- Moves the three contact bridges of a switch together, 5.4 mm back to close. 60,000 a year.
- Datum: the open bridges' undersides, and the cam's axis on the middle pole.
- Bridges: 17.5 mm apart, 10 mm wide, 3.2 mm thick, each with a pit 3.6 mm across and 1.8 mm deep below. They land after 4.3 mm.
- Each bridge's spring is 4.8 mm inside, 7.6 mm long as fitted and gives 19 N closed.
- Cam: its drum, 7 mm in radius, ends 14.6 mm forward. Two opposite helical flanges, out to 10.5 mm, lie 20 to 23.9 mm forward when open, and must drive both ways.
- Base: channels at least 13.8 mm wide, joined by slots that must stay screened. These are up to 6 mm wide, but from 14.4 mm forward the cam's room opens them to 12.1 mm at the outer channels. Fixed contacts start 6.5 mm either side of the bridges' middle, 6.3 mm back.
- Return springs, 4.4 mm inside, push under the outer poles. A deck lies 28.5 mm forward.
- An added pole is driven from either side.
- Welded contact: up to 520 N.

All three poles must move as one and stay insulated from each other, so the carrier is one piece of flame-retardant glass-filled nylon.

Each pole has a tower, 13.4 mm wide and 15 mm long, with a window for bridge and spring. The tower's cheeks reach 4.5 mm past the base's 6 mm slots on both sides, and those of the outer towers 1.45 mm past the wider openings for the cam, and so screen pole from pole. When closed, the outer cheeks leave 5.7 mm open below the deck, 17 mm forward of the contact springs.

A 3.4 mm pin in each window centres the bridge. The sill below is only 8 mm long, because when closed it drops between the fixed contacts.

Forks on the outer towers straddle the cam's flanges. Their lugs are rounded to 3.6 mm to follow the slope and stand 4.2 mm apart, 0.3 mm more than the flange. The cam therefore also pulls the contacts open. Stubs at the sides drive an added pole.

If one bridge is welded, its 2 mm sill takes up to 520 × 10.3 / 12 / 5.3 = 84 MPa, which needs a test. If it is an outer bridge, the carrier tilts and the fork beside it takes all 520 N. The flange's slope is steepest near the drum, so it bears on the inner end of the front lug, 3.5 mm from the root. The lug's rounded section has a modulus of 7 mm³, so it takes at least 520 × 3.5 / 7 = 260 MPa. Such nylon breaks at about 110 MPa when moist and 180 MPa when dry, so the lug as drawn fails. The forks must be of hardened steel, moulded into the carrier clear of the live springs, and the test must be made with an outer pole welded too.

Windows and forks all open along the bridges, so the mould needs no slides.

CAD program (CadQuery, mm):

```python
"""Carrier."""

import cadquery as cq

DRAFT = 0.6
RIB = 2
PLAY, FIT = 0.2, 0.1
WIDTH = 52.4
PITCH = 17.5
SIDE = WIDTH / 2
RIM_Z = 46
STUB_T, STUB_Z, STUB_L = 5.2, 32, 6.4
STRIP_T = 3.2
PAD_Z = 8
PAD_TOP = PAD_Z + STRIP_T
TIP_T = 1
GAP = 4.3
WIPE = 1.1
STROKE = GAP + WIPE
BRIDGE_W = 10
SHEAR_D = 3.6
SHEAR_H = 1.8
BRIDGE_Z = PAD_TOP + 2 * TIP_T + GAP
CONTACT_SPRING = (0.8, 6.4, 3.5, 9.4, 7.6)
TOWER_W, TOWER_L, SILL_L, WINDOW_L, BAR_T = 13.4, 15, 8, STRIP_T + CONTACT_SPRING[4], 3.5
LUG_D, LUG_RISE, FORK_PLAY, POST_W, PIP_D, PIP_H = 3.6, STROKE + 0.3, 0.3, 3.5, 4, 1
DRUM_R = 7
FLANGE_T = 3.9

outer_poles = [-PITCH, PITCH]
poles = [-PITCH, 0, PITCH]


def block(x, y, z):
    """A box between limits; a single number is a width about the middle."""
    spans = [s if isinstance(s, tuple) else (-s / 2, s / 2) for s in (x, y, z)]
    return (
        cq.Workplane("XY")
        .box(*(abs(b - a) for a, b in spans))
        .translate(tuple((a + b) / 2 for a, b in spans))
    )


def posts(xs, d, z0, z1):
    """Round bosses, d across, from z0 to z1."""
    return (
        cq.Workplane("XY", origin=(0, 0, z0))
        .pushPoints([(x, 0) for x in xs])
        .circle(d / 2)
        .extrude(z1 - z0)
    )


def walls(xs, width, z0, z1, length):
    """Upright rectangles, drafted both ways from the middle plane."""
    return (
        cq.Workplane("XZ")
        .pushPoints([(x, (z0 + z1) / 2) for x in xs])
        .rect(width, z1 - z0)
        .extrude(length / 2, both=True, taper=DRAFT)
    )


roof, top, window = WINDOW_L + BAR_T, RIM_Z - BRIDGE_Z - FORK_PLAY, BRIDGE_W + PLAY + FIT
rear_lug = roof + LUG_RISE - LUG_D / 2
front_lug = rear_lug + LUG_D + FLANGE_T + FORK_PLAY
lug_x, post_x = DRUM_R + FORK_PLAY, PITCH - TOWER_W / 2
cheek_t, cheek_x = (TOWER_W - window) / 2, (TOWER_W + window) / 4
outer_cheeks = [x + s * cheek_x for x in outer_poles for s in (-1, 1)]
middle_cheeks = [-cheek_x, cheek_x]

# a tower for each pole, whose cheeks shutter the slots in the base's walls
carrier = (
    walls(outer_cheeks, cheek_t, 0, top, TOWER_L)
    .union(walls(middle_cheeks, cheek_t, 0, roof, TOWER_L))
    .union(walls(poles, 2 * cheek_x, WINDOW_L, roof, TOWER_L))
)

# sills that lift the bridges
sills = walls(outer_cheeks + middle_cheeks, cheek_t, -RIB, RIB, SILL_L).union(
    walls(poles, 2 * cheek_x, -RIB, 0, SILL_L)
)
carrier = carrier.union(sills)

# keels, stubs that drive an added pole, and forks that straddle the cam's flanges
end = (
    block((TOWER_W / 2 - 1, post_x + 1), STUB_T, (WINDOW_L - RIB, roof - FIT))
    .union(block((PITCH + TOWER_W / 2 - 1, SIDE - PLAY), STUB_T, (STUB_Z - BRIDGE_Z, STUB_Z + STUB_L - BRIDGE_Z)))
    .union(block((post_x, post_x + POST_W), STUB_T, (roof - 1, top)))
    .union(block((lug_x, post_x), LUG_D, (WINDOW_L, rear_lug)))
    .union(block((lug_x, post_x), LUG_D, (front_lug, top)))
    .union(
        cq.Workplane("YZ", origin=(lug_x, 0, 0))
        .pushPoints([(0, rear_lug), (0, front_lug)])
        .circle(LUG_D / 2)
        .extrude(post_x - lug_x)
    )
)
carrier = carrier.union(end).union(end.mirror("YZ"))

# pips for springs and bridges
carrier = (
    carrier.union(posts(poles, PIP_D, WINDOW_L + 1, WINDOW_L - PIP_H))
    .union(posts(poles, SHEAR_D - PLAY, -1, SHEAR_H - FIT))
    .union(posts(outer_poles, PIP_D, -1, -RIB - PIP_H))
)

result = carrier
```
